A cargo drone's battery is changed by untrained hands, from the tail. This part guides the pack between two hub plates on to its plug.
- Datum: hub centre on the lower plate, y to the tail. The plates are 40 apart.
- Pack: 90 wide, 146 long, 36 high, 0.97 kg. It lies on the lower plate; home, its front face is at y −35.
- Plug: body 26 x 10, centred at z 28, passing forward to back. It must float 1.5 each way. Its flange, 2.5 thick, sits 9 in front of the pack and takes two 2.2 x 9.5 tapping screws at x ±18.5, which must never reach the pack.
- Plugging in takes 50 N, to be passed to both plates.
- Both plates have screw holes for 2.9 tapping screws at (±50, −28), (±50, 100) and (±26, −39.5).
- Arm wires pass at x ±62, z 16, and need holding.
- 50 a year, as light as possible.

Walls, plug seat, screw posts and wire hooks in one piece, 50 times a year: I print it in PA12 powder, which needs no mould.

The bay is a U with 1.5 walls, 40 high, so it also spaces the plates. It leaves 1.2 each side of the pack, and the last 4 mm flare outward as a lead-in. A 2 mm strip over the pack ties the walls together and still leaves 38 for a 36 high pack.

The plug's seat is a block 9 thick. Its opening is 29 x 13, the plug plus 1.5 all round. Two screws at each end of the block, one from either plate, take the 50 N into both. The flange's screw holes stop 1.2 short of the pack's side. They are 7.8 deep, and a 9.5 screw goes 7 in. The next length, 13, would go 10.5 and could break through into the pack, so only 9.5 screws may be fitted here.

Three windows in each side wall save mass. A hook on the web between two of them holds the arm wires.

The part in FreeCAD (millimetres):

```python
"""Battery bay. Guides the pack from the tail onto its plug, and spaces the plates."""

import FreeCAD as App
import Part
from FreeCAD import Vector

SMALL_PILOT, LARGE_PILOT = 1.75, 2.3  # for tapping screws 2.2 and 2.9 in nylon
BOX_H = 296
BOX_Z = 124  # underside of the cargo box, which hangs below the hub, above the ground
BOX_TOP = BOX_Z + BOX_H
EDGE_WALL = 1
PANEL_T = 3  # rigid foam board between two plastic skins
SKIN = EDGE_WALL + PANEL_T
HANGER_H = 30
LOWER_T = 2
HUB_GAP = 40
LOWER_Z = BOX_TOP - SKIN + HANGER_H
FLOOR_Z = LOWER_Z + LOWER_T
BATTERY_W = 90
BATTERY_L = 146
BATTERY_Y = -35
BAY_WALL, BAY_BLOCK, BAY_PLAY, BAY_TIE = 1.5, 9, 1.2, 2
LEAD_X, LEAD_Z, HOOK_Y = 62, 16, 16  # the rear arms' wires lie in a hook beside the bay
BAY_POSTS = [(s * 50, y) for s in (-1, 1) for y in (-28, 100)]
INLET_POSTS = [(s * 26, BATTERY_Y - BAY_BLOCK / 2) for s in (-1, 1)]  # take the plug's push into both plates
INLET_Z = FLOOR_Z + 28
INLET_SCREW_X = 18.5
INLET_PLUG = (26, 10)
INLET_FLOAT = 1.5
INLET_Y = BATTERY_Y - BAY_BLOCK
SIDES = (-1, 1)
X, Y = Vector(1, 0, 0), Vector(0, 1, 0)


def both_sides(points):
    return [*points, *[(-x, y) for x, y in reversed(points)]]


def prism(points, direction):
    return Part.Face(Part.makePolygon([*points, points[0]])).extrude(direction)


def rounded_box(size, centre, axis, radius):
    """Box about its centre, with the edges along the axis rounded."""
    box = Part.makeBox(size.x, size.y, size.z, centre - size * 0.5)
    edges = [e for e in box.Edges if abs((e.Vertexes[1].Point - e.Vertexes[0].Point).dot(axis)) > 1e-6]
    return box.makeFillet(radius, edges)


half, rear = BATTERY_W / 2 + BAY_PLAY, BATTERY_Y + BATTERY_L - 3
outline = both_sides([(half + BAY_WALL, BATTERY_Y - BAY_WALL), (half + BAY_WALL, rear - 4), (half + 2 * BAY_WALL, rear), (half + BAY_WALL, rear), (half, rear - 4), (half, BATTERY_Y)])
walls = prism([Vector(x, y, 0) for x, y in outline], Vector(0, 0, HUB_GAP))
posts = [Part.makeCylinder(3.6, HUB_GAP, Vector(x, y, 0)) for x, y in BAY_POSTS]

x, y = INLET_POSTS[1]
r = BAY_BLOCK / 2
slot = Part.Wire([
    Part.LineSegment(Vector(-x, y - r, 0), Vector(x, y - r, 0)).toShape(),
    Part.Arc(Vector(x, y - r, 0), Vector(x + r, y, 0), Vector(x, y + r, 0)).toShape(),
    Part.LineSegment(Vector(x, y + r, 0), Vector(-x, y + r, 0)).toShape(),
    Part.Arc(Vector(-x, y + r, 0), Vector(-x - r, y, 0), Vector(-x, y - r, 0)).toShape(),
])
block = Part.Face(slot).extrude(Vector(0, 0, HUB_GAP))

tie_x, tie_y = BAY_POSTS[-1]
tie = Part.makeBox(2 * tie_x, 7, BAY_TIE, Vector(-tie_x, tie_y - 3.5, HUB_GAP - BAY_TIE))  # ties the walls together over the pack
bay = walls.multiFuse([*posts, block, tie]).removeSplitter()

windows = [
    rounded_box(Vector(2 * BATTERY_W, 35, 28), Vector(0, BAY_POSTS[0][1] + 64 + step, HUB_GAP / 2), X, 8)
    for step in (-40, 0, 40)
]
bay = bay.cut(windows)

lip, bed = LEAD_X + 5, LEAD_Z - 1.5
profile = [(half, bed - 5), (lip + 2, bed - 2), (lip + 2, bed + 8), (lip - 3, bed + 8), (lip, bed + 5), (lip, bed), (half, bed)]
hook = prism([Vector(x, HOOK_Y - 2, z) for x, z in profile], Vector(0, 4, 0))
bay = bay.multiFuse([hook, hook.mirror(Vector(0, 0, 0), X)]).removeSplitter()

middle_y = BATTERY_Y - BAY_BLOCK / 2
plug_w, plug_h = [size + 2 * INLET_FLOAT for size in INLET_PLUG]
cuts = [
    rounded_box(Vector(plug_w, BAY_BLOCK, plug_h), Vector(0, middle_y, INLET_Z - FLOOR_Z), Y, 2),
    rounded_box(Vector(44, BAY_BLOCK, 17), Vector(0, middle_y, 10.5), Y, 4),
]
for s in SIDES:
    cuts.append(rounded_box(Vector(11, BAY_BLOCK, 30), Vector(s * 38, middle_y, HUB_GAP / 2), Y, 5))
    cuts.append(Part.makeCylinder(SMALL_PILOT / 2, BAY_BLOCK - 1.2, Vector(s * INLET_SCREW_X, INLET_Y, INLET_Z - FLOOR_Z), Y))  # blind; a 9.5 screw through the 2.5 flange ends 0.8 short of the bottom, a longer one could break through to the pack
for x, y in [*BAY_POSTS, *INLET_POSTS]:
    cuts.append(Part.makeCylinder(LARGE_PILOT / 2, HUB_GAP + 2, Vector(x, y, -1)))

result = bay.cut(cuts).removeSplitter()
Part.show(result)
```
